- Closes the top of a sensor head that reaches over wafers. It keeps dust and stray light from an LED and its mirrors.
- Datum: the frame's top face, on the axis of the cap's screw; x along the head.
- Frame: 12.7 mm wide, flat from x -51.5 to 7; its ends are rounded beyond that. A notch takes away one corner of its nose over the full height, from the end to x -50.8 and from y -6.35 to -3.15. A mirror's seat, 4.1 mm wide on the middle line, is open in the top as far as x -50.45.
- Lamp board: 9.5 mm wide, x -48.5 to -7.3, standing 1.1 mm above the frame. A screw head on it reaches z 3.1 at x -11.2.
- Two wires leave the board's top and bend down into a Ø3.6 bore at x -5.5.
- One M3 screw comes up through the frame and stands out 3.5 mm at x 0. A Ø2.5 pin stands out 1.5 mm at x 4.2.
- The machine's height limit lies 29 mm above the frame.
- No load but its own weight, on a head that moves at 100 mm/s.
- Clean air. Quantity: 150 a year.

This is a small lid with one screw, and without tooling I mill it from 6061, hollowed from below, and nickel plate it.

It is 58 mm long and as wide as the frame, so it rests on the flat top and stops 0.25 mm short of the rounding at each end. Its 1 mm end wall overhangs the notch by 0.45 mm and the mirror's seat by 0.2 mm; at least 0.55 mm of it lies on the frame all along and keeps the hollow shut.

The hollow runs from x -50.25 to -3, over the board and the mouth of the wire bore. It is 5.2 mm deep, which leaves 2.1 mm above the screw head and room for the wires to bend. The side walls are 1.2 mm thick and the roof 1.5 mm.

The last 9.75 mm stay solid for the screw and the pin. The M3 thread is 4.3 mm deep for the 3.5 mm that the screw stands out, and its core hole ends 1.4 mm under the top. So no hole opens above the wafer. A single screw would let the cap turn; a Ø2.52 hole over the pin prevents it.

CAD program (FreeCAD, mm):

```python
"""Sensor cap."""

import FreeCAD as App
import Part
from FreeCAD import Vector

UP = Vector(0, 0, 1)
PITCH = {2: 0.4, 2.5: 0.45, 3: 0.5, 4: 0.7, 5: 0.8}
CHIP_ROOM = 1  # drilled past a reamer
POINT = 0.19  # length of a 140 degree drill point, for each mm of diameter
DOWEL_SLIP = 2.52
LOCATOR_OUT = 1.5
NECK = 19
HEAD_L, HEAD_W = 63.5, 12.7
CAP_L, CAP_H, CAP_R = 58, 6.7, 2.5
CAP_X = (NECK - HEAD_L) / 2
CAP_TAP = 4.3
CAP_LOCATOR_X = 4.2
CAP_ROOF, CAP_WALL, CAP_ROOM_R = 1.5, 1.2, 1.6
CAP_ROOM_XS = (CAP_X - CAP_L / 2 + 1, -3)


def drill(point, way, d, depth):
    return Part.makeCylinder(d / 2, depth, point, way)


def drill_point(point, way, d):
    return Part.makeCone(d / 2, 0, POINT * d, point, way)


def tap(point, way, d, depth, run_out=3):
    """A blind thread; its core hole goes run_out pitches deeper."""
    thread = drill(point, way, d, depth)
    core = drill(point, way, d - PITCH[d], depth + run_out * PITCH[d])
    return thread.fuse(core).removeSplitter()


def ream(point, way, d, depth):
    """A blind fit; its drill goes deeper than the reamer, and leaves its point."""
    core = round(d - 0.1, 1)
    fit = drill(point, way, d, depth)
    hole = drill(point, way, core, depth + CHIP_ROOM)
    tip = drill_point(point + way * (depth + CHIP_ROOM), way, core)
    return fit.multiFuse([hole, tip]).removeSplitter()


def pad(centre, length, width, radius, height):
    """A rounded rectangle, raised from its centre's level."""
    box = Part.makeBox(length, width, height, centre - Vector(length / 2, width / 2, 0))
    corners = [e for e in box.Edges if e.BoundBox.ZLength > height / 2]
    return box.makeFillet(radius, corners)


start, end = CAP_ROOM_XS
part = pad(Vector(CAP_X, 0, 0), CAP_L, HEAD_W, CAP_R, CAP_H)
part = part.cut(pad(Vector((start + end) / 2, 0, 0), end - start, HEAD_W - 2 * CAP_WALL, CAP_ROOM_R, CAP_H - CAP_ROOF))
part = part.cut(tap(Vector(0, 0, 0), UP, 3, CAP_TAP, run_out=2))
part = part.cut(ream(Vector(CAP_LOCATOR_X, 0, 0), UP, DOWEL_SLIP, LOCATOR_OUT + 1))

result = part.removeSplitter()
Part.show(result)
```
